Design the wrench-side half of a friction collar for a 146.05 mm (+0/-0.025) plain shaft. We need 1,000 a year. Measure from the shaft axis and the centre plane through it.

- Two 1/2-20 UNF socket head screws pass through this half, square to the centre plane, 84.7 mm either side of the axis, at half the width. Each is 44.45 mm long under a head 19.05 mm across and 12.7 mm high, with a fillet out to 14.0 mm at the shank.
- The mating half is a half ring, 190.5 mm outside and 34.925 mm wide, with its split face 2.4 mm and the start of its threads 3.5 mm behind the centre plane. At least 19 mm must engage, and the screw tips (0.9 mm chamfers) must stay inside its rim.
- Each head presses with 72 kN. The split faces stay apart. Push-off load: 44.5 kN along the shaft on this half.
- Nothing may sweep outside a 220 mm circle.
- One end face locates a hub, true within 0.1 mm.
- The air is damp at times, and the part is wiped with oil.

The head seats decide both steel and layout. Each head bears on about 117 mm², so 72 kN gives 610 MPa. Cold-drawn C45 tube with 480 MPa yield carries that in a confined seat, at a limit of 1.6 times yield; a 345 MPa tube would not.

The seat must lie between 15.6 and 21 mm from the centre plane: any nearer and the screw tip stands outside the mate's rim, any farther and under 19 mm engages. I choose 18 mm, which engages about 22 mm and keeps the heads inside a 199 mm circle.

The half comes from a turned ring, 190.5 mm outside and 34.9 mm wide, bored to 146.10 mm and sawn through with the mate. Bore and working face share a chucking.

The 20 mm pockets are plunge milled and open through the rim, leaving 7.5 mm of steel at each side and 3.9 mm towards the bore at the floor. The flat floor lets the 13.5 mm drill start square. A countersink to 14.0 mm clears the head's fillet, and a 0.3 mm radius eases the loaded corner. Black oxide holds the oil. The two screws pull this half onto the shaft with 144 kN, which spreads round the bore to about 200 kN of pressing force. At a friction coefficient of 0.15 the half holds about 30 kN, short of the 44.5 kN push-off by about 14.5 kN, so one collar alone must not carry this load. I therefore fit two equal collars to each shaft, the second clamped hard against the back of the first; the two halves in line hold about 60 kN. I ask the shaft's designer for 69.9 mm of plain shaft for the pair, 34.9 mm more than one collar takes. Both collars use the half modelled below, so the 1,000 a year become 2,000.

CAD program (OpenSCAD, mm):

```openscad
// Counterbored half, the same in both of the shaft's two collars.

$fn = 96;

IN = 25.4;
SHAFT = 5.75 * IN;  // plain inch shafting, +0/-0.025
BORE = SHAFT + 0.05;  // the middle of its tolerance, 0 to 0.1 over the shaft's size
OUTSIDE = 7.5 * IN;
WIDTH = 1.375 * IN;
GAP = 3 / 16 * IN;  // the saw cut, which stays open on the shaft
RIM_CHAMFER = 1.2;
BORE_CHAMFER = 0.8;
GROOVE_CIRCLE = 154.5;  // the groove marks the face that is square to the bore
GROOVE_RADIUS = 0.4;
GROOVE_DEPTH = 0.25;
OFFSET = 84.7;  // from the shaft's axis; the heads stand outside the rim, so the clearance diameter is 199
SEAT = 18;  // from the middle of the gap to the counterbore's floor
COUNTERBORE = 20;
SEAT_RADIUS = 0.3;  // in the counterbore's loaded corner
CLEARANCE = 13.5;
SEAT_COUNTERSINK = 0.552 * IN;  // clears the fillet under the head, ASME B18.3
SCREW_X = [-OFFSET, OFFSET];
SCREW_Z = WIDTH / 2;
eps = 1;

module section() {
    difference() {
        polygon([
            [BORE / 2 + BORE_CHAMFER, 0],
            [OUTSIDE / 2 - RIM_CHAMFER, 0],
            [OUTSIDE / 2, RIM_CHAMFER],
            [OUTSIDE / 2, WIDTH - RIM_CHAMFER],
            [OUTSIDE / 2 - RIM_CHAMFER, WIDTH],
            [BORE / 2 + BORE_CHAMFER, WIDTH],
            [BORE / 2, WIDTH - BORE_CHAMFER],
            [BORE / 2, BORE_CHAMFER]
        ]);
        translate([GROOVE_CIRCLE / 2, WIDTH - GROOVE_DEPTH + GROOVE_RADIUS])
            circle(GROOVE_RADIUS, $fn = 48);
    }
}

// The turned and sawn blank, before the gap.
module half_ring() {
    difference() {
        rotate_extrude($fn = 360) section();
        translate([-OUTSIDE, -GAP / 2, -eps])
            cube([2 * OUTSIDE, OUTSIDE, WIDTH + 2 * eps]);
    }
}

// Clearance hole, countersink and counterbore, with the counterbore's floor at z = 0.
module pocket() {
    rotate_extrude()
        polygon(concat(
            [
                [0, -SEAT],
                [CLEARANCE / 2, -SEAT],
                [CLEARANCE / 2, -(SEAT_COUNTERSINK - CLEARANCE) / 2],
                [SEAT_COUNTERSINK / 2, 0]
            ],
            [for (a = [-90 : 7.5 : 0])
                [COUNTERBORE / 2 - SEAT_RADIUS + SEAT_RADIUS * cos(a),
                 SEAT_RADIUS + SEAT_RADIUS * sin(a)]],
            [
                [COUNTERBORE / 2, OUTSIDE / 2],
                [0, OUTSIDE / 2]
            ]
        ));
}

difference() {
    half_ring();
    for (x = SCREW_X)
        translate([x, -SEAT, SCREW_Z])
            rotate([90, 0, 0])
                pocket();
}
```
